- The tilting part of a robot's wrist. It carries the tool's reducer and the bevel gears that drive it.
- Datum: wrist centre. Tilt axis y, tool axis −x.
- Tilt reducer: face at y = 46, hub 192 across; nine M12 on radius 66, six 10 mm spring pins on radius 82. Its case, 232 across, is fixed to the fork and stands in the drum from y = 57 outward.
- Opposite journal: face at y = −112, spigot 68; six M6 on radius 41.5.
- Tool reducer: face at x = −179, body 200, flange 242; twenty M8 on radius 112, one 10 mm spring pin at z = 112, y = 0.
- Gear cartridge: face at x = −140, spigot 68; four M6 on radius 39.5.
- Two bevel gears of 66 diameter mesh at the centre, in oil that the tool reducer shares.
- It swings ±120° in a fork 230 wide and 154 in radius. At 0° a 10 mm gauge pin passes from the fork's cheek into its −y side, at x = −104, z = 0.
- 7.0 kNm of tilting torque at peak; 360 kg on a flange at x = −290.
- 10 to 55 °C, IP65.
- 1,500 a year.

Two axes cross inside one oil bath, so the body is a drum round the tilt axis run into a barrel along the tool axis. That hollow shape wants a cored sand casting. A356 keeps weight off the end of the arm, and it is solution treated and aged before machining so that the threads hold.

The drum is 139 mm in radius at its widest and 224 mm wide, which leaves 15 and 3 mm in the fork. The barrel matches the tool reducer's flange at 121 mm radius, with 5 mm of metal outside the M8 threads. It is wider than the fork, so its flanks are cut back beside the cheeks.

Two 10 mm holes through the cartridge's wall let the gears share the reducer's oil. A filling plug sits on top of the barrel.

Nine M12 at 55 kN hold 9 × 55 × 0.15 × 0.066 = 4.9 kNm by friction. The six pins, each bearing 20 kN in the aluminium, add 9.8, which covers the peak of 7.0.

The part in CadQuery (millimetres):

```python
"""Swivel housing."""

import math
import cadquery as cq

PITCH = {3: 0.5, 4: 0.7, 5: 0.8, 6: 1, 8: 1.25, 10: 1.5, 12: 1.75, 16: 2, 20: 2.5, 24: 3}
TAP_DRILL = {3: 2.5, 4: 3.3, 5: 4.2, 6: 5, 8: 6.8, 10: 8.5, 12: 10.2, 16: 14, 20: 17.5, 24: 21}
DRAFT = math.tan(math.radians(1.5))
STOCK = 3  # machining allowance on castings
LEAD = 0.8  # lead-in chamfer
DOWEL_D, DOWEL_LONG = 10, 24  # the dowels are slotted spring pins ISO 8752, which give by what their two holes are out of line
ZERO_PIN_D = 10
SLIP = 0.06  # clearance of a spigot or plug


class Holes:
    def __init__(self, on, points, d, depth, kind="plain", pitch=None):
        self.on, self.points, self.d, self.depth = on, points, d, depth
        self.kind, self.pitch = kind, pitch


def pitch_of(holes):
    return holes.pitch or PITCH[holes.d]


def tap_drill(holes):
    return holes.d - holes.pitch if holes.pitch else TAP_DRILL[holes.d]


def polar(r, angle):
    return r * math.cos(math.radians(angle)), r * math.sin(math.radians(angle))


def ring(count, r, start=0.0):
    return [polar(r, start + 360 * k / count) for k in range(count)]


def top(z, x=0, y=0):
    return cq.Plane((x, y, z), (1, 0, 0), (0, 0, 1))


def near(y, x=0, z=0):
    """A face that looks toward -y; its points are (x, z)."""
    return cq.Plane((x, y, z), (1, 0, 0), (0, -1, 0))


def far(y, x=0, z=0):
    """A face that looks toward +y; its points are (x, -z)."""
    return cq.Plane((x, y, z), (1, 0, 0), (0, 1, 0))


def front(x, y=0, z=0):
    """A face that looks toward -x; its points are (z, y)."""
    return cq.Plane((x, y, z), (0, 0, 1), (-1, 0, 0))


def offset(on, high):
    """The face moved along its normal."""
    return cq.Plane(on.origin + on.zDir * high, on.xDir, on.zDir)


def oil_port(face, wall):
    """A thread for a taper plug, DIN 906 M12 x 1.5, and the way through the wall behind it."""
    thread = Holes(face, [(0, 0)], 12, 15, "tap", 1.5)
    return [thread, Holes(offset(face, -18), [(0, 0)], 10, wall - 18)] if wall > 18 else [thread]


def behind(points):
    """The same points on the face that lies against theirs."""
    return [(x, -y) for x, y in points]


def dowel_holes(face, points):
    return Holes(face, points, DOWEL_D, DOWEL_LONG / 2 + 1, "ream")


def zero_hole(face, at, deep):
    return Holes(face, [at], ZERO_PIN_D, deep, "ream")


def pillars(r, spread, start):
    return [polar(r, start + 120 * k + side * spread) for k in range(3) for side in (-1, 0, 1)]


BEND_HUB_R = 96
BEND_FLANGE_FROM = 94
BEND_BODY_R = 116
BEND_CARRIER_POINTS = pillars(66, 18, 0)
BEND_DOWELS = ring(3, 82, 10) + ring(3, 82, -10)
FLANGE_BODY_R = 100
FLANGE_CASE_POINTS = [polar(112, 90 * k + a) for k in range(4) for a in (25, 35, 45, 55, 65)]
FLANGE_CASE_DOWELS = [(112, 0)]
BEVEL_MODULE = 3
BEVEL_TEETH = 21
BEVEL_TIP_D = BEVEL_MODULE * (BEVEL_TEETH + 1)  # stub teeth, which pass the bores of the cartridges
CARTRIDGE_D = 68
CARTRIDGE_SEAT = 140
CARTRIDGE_FLANGE = 92
CHEEK_FLOOR = 140
A5_FACE = CHEEK_FLOOR - BEND_FLANGE_FROM
SWIVEL_SIDE = 112
SWIVEL_NOSE = -179
SWIVEL_R = 121
SWIVEL_DRUM_R = 139
CARTRIDGE_POINTS = ring(4, 39.5, 45)
A5_ZERO_AT = (-104, 0)
SWIVEL_ZERO = zero_hole(near(2 - SWIVEL_SIDE), A5_ZERO_AT, 7)
SWIVEL_A5 = Holes(far(A5_FACE), BEND_CARRIER_POINTS, 12, 23, "tap")
SWIVEL_DOWELS = dowel_holes(SWIVEL_A5.on, behind(BEND_DOWELS))
SWIVEL_A6 = Holes(front(SWIVEL_NOSE), FLANGE_CASE_POINTS, 8, 19, "tap")
SWIVEL_CASE_DOWEL = dowel_holes(SWIVEL_A6.on, FLANGE_CASE_DOWELS)
SWIVEL_OIL_WAYS = Holes(front(-CARTRIDGE_SEAT - STOCK), [(70, 0), (-70, 0)], 10, 28)  # the mitre gears share the A6 reducer's oil
SWIVEL_FILLER = oil_port(top(SWIVEL_R - 2, -102), 26)
SWIVEL_CARTRIDGE = Holes(front(-CARTRIDGE_SEAT), CARTRIDGE_POINTS, 6, 14, "tap")
SWIVEL_TRUNNION = Holes(near(-SWIVEL_SIDE), ring(6, 41.5, 0), 6, 15, "tap")
SWIVEL_PAD = Holes(near(-SWIVEL_R - 1, -168, 5), [(0, 24), (0, -24)], 6, 10, "tap")


def shape(points):
    """A closed outline through (x, y) or (x, y, corner radius)."""
    turn = sum(a[0] * b[1] - a[1] * b[0] for a, b in zip(points, [*points[1:], points[0]]))
    corners = [cq.Vector(p[0], p[1], 0) for p in (points if turn > 0 else points[::-1])]
    face = cq.Face.makeFromWires(cq.Wire.makePolygon(corners, close=True))
    for x, y, r in (p for p in points if len(p) > 2):
        corner = min(face.Vertices(), key=lambda v: (v.Center() - cq.Vector(x, y, 0)).Length)
        face = face.fillet2D(r, [corner])
    return face


def oblong(wide, high, r, x=0, y=0):
    return shape([(x + i * wide / 2, y + j * high / 2, r) for i, j in ((-1, -1), (1, -1), (1, 1), (-1, 1))])


def lay(face, on):
    return face.moved(cq.Location(on))


def spin(profile, on=cq.Plane.XY(), start=0, arc=360):
    """Revolves a profile of (radius, height) about a face's normal."""
    c, s = polar(1, start)
    across = on.xDir * c + on.yDir * s
    plane = cq.Plane(on.origin, across, across.cross(on.zDir))
    return cq.Workplane(plane).newObject([lay(shape(profile), plane)]).revolve(arc, (0, 0, 0), (0, 1, 0))


def tapered(outline, on, high):
    """A drafted boss; outline(inset) gives its face."""
    ends = [lay(outline(0), on), lay(outline(high * DRAFT), offset(on, high))]
    return cq.Workplane(obj=cq.Solid.makeLoft([end.outerWire() for end in ends], True))


def boss(on, r, high):
    return spin([(0, 0), (r + high * DRAFT, 0), (r, high), (0, high)], on)


def rod(on, d, long):
    return cq.Workplane(on).circle(d / 2).extrude(long)


def bore(on, d, deep):
    return cq.Workplane(on).circle(d / 2).extrude(-deep)


def seat(on, d, deep, lead=LEAD):
    """A bore with a lead-in."""
    return spin([(0, 0), (d / 2 + lead, 0), (d / 2, -lead), (d / 2, -deep), (0, -deep)], on)


def skim(on, d, high=STOCK + 1):
    """The machining allowance on a face."""
    return rod(on, d, high)


def hole(holes):
    """One hole of a set, below z = 0."""
    r, end = holes.d / 2, holes.depth + (holes.kind == "plain")
    under_tap = holes.depth + 2.5 * pitch_of(holes) if holes.kind == "tap" else 0
    floor = [(tap_drill(holes) / 2, -end), (tap_drill(holes) / 2, -under_tap), (0, -under_tap)] if under_tap else [(0, -end)]
    return spin([(0, 1), (r, 1), (r, -end), *floor]).val()


def spots(on, points):
    return [cq.Location(on) * cq.Location(cq.Vector(x, y, 0)) for x, y in points]


def drill(body, *sets):
    cutters = [cutter.moved(at) for holes, cutter in zip(sets, map(hole, sets)) for at in spots(holes.on, holes.points)]
    return cq.Workplane(obj=body.val().cut(*cutters).clean())


SWIVEL_PLUG = Holes(near(-SWIVEL_R + 3, -144, 4), [(0, 0)], 16, 24, "tap", 1.5)


def swivel_casting():
    pocket_r = BEND_BODY_R + 5
    room = (  # gear chamber
        spin([(0, -SWIVEL_SIDE + 22), (66, -SWIVEL_SIDE + 22, 10), (98, -60, 40), (108, A5_FACE - 34, 10), (0, A5_FACE - 34)], far(0))
        .union(spin([(0, 0), (37, 0), (37, 72), (96, 84, 8), (100, CARTRIDGE_SEAT - 22, 8), (0, CARTRIDGE_SEAT - 22)], front(0)))
        .cut(rod(far(A5_FACE - 12), 2 * pocket_r + 26, 100))
        .union(rod(front(-12), BEVEL_TIP_D + 7, CARTRIDGE_SEAT - 22 - 12))
    )
    return (
        spin([(0, 0), (SWIVEL_R - 3, 0), (SWIVEL_R - 2, 120), (SWIVEL_R, 160), (SWIVEL_R, STOCK - SWIVEL_NOSE), (0, STOCK - SWIVEL_NOSE)], front(0))
        .cut(spin([(0, 0), (128, 0), (156, 14), (156, 30), (0, 30)], near(-SWIVEL_SIDE + 2)))
        .cut(spin([(0, 0), (156, 0), (168, 14), (168, 30), (0, 30)], far(SWIVEL_SIDE - 2)))
        .union(spin([(0, -SWIVEL_SIDE - STOCK), (60, -SWIVEL_SIDE - STOCK), (62, -SWIVEL_SIDE + 1), (84, -SWIVEL_SIDE + 1, 20), (114, -60, 70), (122, 10, 120), (SWIVEL_DRUM_R, 62, 50), (SWIVEL_DRUM_R, SWIVEL_SIDE, 4), (0, SWIVEL_SIDE)], far(0)))
        .union(tapered(lambda inset: oblong(24 - 2 * inset, 72 - 2 * inset, 6, -168, 5), near(-100), SWIVEL_R + 1 - 100))
        .union(boss(offset(SWIVEL_PLUG.on, -18), 14, 18 + STOCK))
        .union(spin([(SWIVEL_R - 7, 127), (SWIVEL_R + 2, 134, 8), (SWIVEL_R + 2, 149, 8), (SWIVEL_R - 7, 156)], front(0), start=-128, arc=72))
        .cut(room)
        .cut(spin([(0, A5_FACE + STOCK), (BEND_HUB_R - STOCK, A5_FACE + STOCK), (BEND_HUB_R - STOCK + 0.2, A5_FACE + 6), (pocket_r, A5_FACE + 6, 3), (pocket_r + 2, SWIVEL_SIDE + 1), (0, SWIVEL_SIDE + 1)], far(0)))
        .cut(spin([(0, CARTRIDGE_SEAT + STOCK), (FLANGE_BODY_R - 6, CARTRIDGE_SEAT + STOCK, 6), (FLANGE_BODY_R - STOCK, 190), (0, 190)], front(0)))
        .cut(bore(front(-CARTRIDGE_SEAT - 10), CARTRIDGE_D - 2 * STOCK, 40))
        .cut(bore(near(-SWIVEL_SIDE - STOCK), CARTRIDGE_D - 2 * STOCK, 40))
    )


part = (
    swivel_casting()
    .cut(skim(SWIVEL_A6.on, 2 * SWIVEL_R + 20))
    .cut(seat(SWIVEL_A6.on, 2 * FLANGE_BODY_R + SLIP, 24))
    .cut(skim(SWIVEL_CARTRIDGE.on, CARTRIDGE_FLANGE + 4))
    .cut(seat(SWIVEL_CARTRIDGE.on, CARTRIDGE_D, 26))
    .cut(skim(SWIVEL_TRUNNION.on, 128))
    .cut(seat(SWIVEL_TRUNNION.on, CARTRIDGE_D, 26))
    .cut(seat(offset(SWIVEL_A5.on, 6), 2 * BEND_HUB_R + SLIP, 6))
    .cut(skim(SWIVEL_PLUG.on, 24, high=8))
)

result = drill(part, SWIVEL_A5, SWIVEL_DOWELS, SWIVEL_A6, SWIVEL_CARTRIDGE, SWIVEL_TRUNNION, SWIVEL_PAD, SWIVEL_PLUG,
               SWIVEL_CASE_DOWEL, SWIVEL_OIL_WAYS, SWIVEL_ZERO, *SWIVEL_FILLER)
```
